One control switches a bench stirrer on and sets its speed; this is the part the user turns, often in gloves. Heights are along the shaft, from the outer face of the wall.

The shaft is 6 mm across and ends at 11.1 mm. Its last 6 mm is split and has 18 grooves, 0.4 mm wide and 0.25 mm deep. At off, the split runs straight up, in line with two of the grooves. Around it sit a washer 11.6 mm across and a nut 11.5 mm over corners, up to 2.5 mm; the bush ends at 3.1 mm. Hide them from the front.

The wall leans back 34° from upright. A flask's floor may overhang 19 mm above the point where the shaft leaves the wall.

Turning takes 12 N mm, and 30 N mm at the switch. Travel is 300° clockwise from off, which lies 150° anticlockwise of straight up; the user must see the setting. Wiped with water or ethanol. 30,000 a year.

Gloved fingers need diameter, while the overhanging flask limits it. A cone suits both: 23 mm at the skirt, 14.5 mm at the top, which stays about 6 mm below the flask. Twelve ribs give grip and fade into the skirt. At their radius of about 10 mm, the switch's 30 N mm takes 3 N.

It is moulded in ABS as a hollow skirt, 19.4 mm wide inside at the rim, which avoids a thick lump of plastic. The rim stands 2.5 mm off the wall, level with the nut's top, so the knob hides the nut from the front but not from the side.

A hub 8.2 mm across carries 18 teeth for the shaft's grooves. Its bore closes by 0.1 mm toward the top, so the split shaft springs tight, and the shaft's end stops the knob at the right height. An index line sunk in the domed top points to off when the shaft is at its stop.

CAD program (FreeCAD, mm):

```python
"""Knob. Z runs outward along the shaft from the rim, which is 2.5 mm off the wall; Y points up the wall."""

import math

import FreeCAD as App
import Part
from FreeCAD import Vector

FRONT_SLOPE, DRAFT = 34, 1
WALL = 2.3
ROOT_R = 0.5
KNOB_GAP = 2.5
KNOB_D, KNOB_TOP_D, KNOB_H, KNOB_BAND, KNOB_DOME = 23, 14.5, 10, 0.8, 0.7
GRIPS, GRIP_L, GRIP_D, GRIP_R, GRIP_Z, GRIP_LEAN, GRIP_START = 12, 7.8, 1.6, 9.1, 4.5, 20, 4
KNOB_WALL, KNOB_HUB_D, KNOB_TRAVEL = 1.8, 8.2, 300
FRONT_PANEL = round(WALL * math.cos(math.radians(FRONT_SLOPE)), 1)
SPINDLE_D, SPINDLE_L, SPLINES, SPLINE_L = 6, 13, 18, 6  # 6 mm shaft with 18 teeth
O, X, Y, Z = Vector(0, 0, 0), Vector(1, 0, 0), Vector(0, 1, 0), Vector(0, 0, 1)


def level(part, z):
    """A part's edges at height z."""
    return [e for e in part.Edges if abs(e.BoundBox.ZMin - z) < 0.01 and abs(e.BoundBox.ZMax - z) < 0.01]


seat = SPINDLE_L - FRONT_PANEL - KNOB_GAP

# a rod with round ends, along X
r = GRIP_D / 2
c = GRIP_L / 2 - r
k = r * math.sqrt(0.5)
section = Part.Wire([
    Part.Arc(Vector(-c - r, 0, 0), Vector(-c - k, -k, 0), Vector(-c, -r, 0)).toShape(),
    Part.makeLine(Vector(-c, -r, 0), Vector(c, -r, 0)),
    Part.Arc(Vector(c, -r, 0), Vector(c + k, -k, 0), Vector(c + r, 0, 0)).toShape(),
    Part.makeLine(Vector(c + r, 0, 0), Vector(-c - r, 0, 0)),
])
grip = Part.Face(section).revolve(O, X, 360)

top = KNOB_H + KNOB_DOME
skirt = [Vector(x, 0, z) for x, z in (
    (0, top), (0, seat), (KNOB_TOP_D / 2 - KNOB_WALL / 2, seat), (KNOB_D / 2 - KNOB_WALL, 0),
    (KNOB_D / 2, 0), (KNOB_D / 2, KNOB_BAND), (KNOB_TOP_D / 2, KNOB_H))]
dome_r = ((KNOB_TOP_D / 2) ** 2 + KNOB_DOME ** 2) / (2 * KNOB_DOME)
half = math.asin(KNOB_TOP_D / 2 / dome_r) / 2
middle = Vector(dome_r * math.sin(half), 0, top - dome_r * (1 - math.cos(half)))
dome = Part.Arc(skirt[0], middle, skirt[-1]).toShape()
section = Part.Wire(Part.makePolygon(skirt).Edges + [dome])
knob = Part.Face(section).revolve(O, Z, 360)
knob = knob.makeFillet(1, level(knob, KNOB_H))

ribs = []  # ribs that fade into the skirt
lean = App.Placement(Vector(GRIP_R, 0, GRIP_Z), App.Rotation(Y, 90 - GRIP_LEAN))
for i in range(GRIPS):
    turn = App.Placement(O, App.Rotation(Z, GRIP_START + i * 360 / GRIPS))
    ribs.append(grip.transformed((turn * lean).toMatrix()))
knob = knob.multiFuse(ribs).removeSplitter()

# index line, at "off"
r = 0.5
c = KNOB_TOP_D / 8 - r
slot = Part.Wire([
    Part.makeLine(Vector(-c, -r, 0), Vector(c, -r, 0)),
    Part.Arc(Vector(c, -r, 0), Vector(c + r, 0, 0), Vector(c, r, 0)).toShape(),
    Part.makeLine(Vector(c, r, 0), Vector(-c, r, 0)),
    Part.Arc(Vector(-c, r, 0), Vector(-c - r, 0, 0), Vector(-c, -r, 0)).toShape(),
])
index = Part.Face(slot).extrude(Vector(0, 0, 1))
index.translate(Vector(KNOB_TOP_D / 4 + 0.5, 0, KNOB_H - 0.1))
knob = knob.cut(index.rotated(O, Z, 90 + KNOB_TRAVEL / 2))

# splined hub
base = seat - SPLINE_L
hub = Part.makeCone(KNOB_HUB_D / 2, KNOB_HUB_D / 2 + 0.1, SPLINE_L, Vector(0, 0, base))
knob = knob.fuse(hub).removeSplitter()
knob = knob.makeFillet(ROOT_R, level(knob, seat))

# each tooth grows by the draft on its tip and sides, and round its corners
grow = SPLINE_L * math.tan(math.radians(DRAFT / 2))  # closes to 0.1 under the split shaft
tip, side = SPINDLE_D / 2 - 0.4 / 2, 0.3 / 2
body = Part.Face(Part.makePolygon([
    Vector(tip, -side, base), Vector(tip, side, base),
    Vector(tip, side + grow, seat), Vector(tip, -side - grow, seat), Vector(tip, -side, base),
])).extrude(Vector(0.4, 0, 0))
front = Part.Face(Part.makePolygon([
    Vector(tip, -side, base), Vector(tip, -side, seat),
    Vector(tip - grow, -side, seat), Vector(tip, -side, base),
])).extrude(Vector(0, 2 * side, 0))
corner = Part.makeCone(0, grow, SPLINE_L, O, Z, 90)
tooth = body.multiFuse([
    front,
    corner.rotated(O, Z, 90).translated(Vector(tip, side, base)),
    corner.rotated(O, Z, 180).translated(Vector(tip, -side, base)),
]).removeSplitter()

start = 180 / SPLINES
socket = Part.makeCone(SPINDLE_D / 2, SPINDLE_D / 2 - grow, SPLINE_L, Vector(0, 0, base)).rotated(O, Z, start)
socket = socket.cut([tooth.rotated(O, Z, start + i * 360 / SPLINES) for i in range(SPLINES)])
knob = knob.cut(socket)

result = knob
Part.show(result)
```
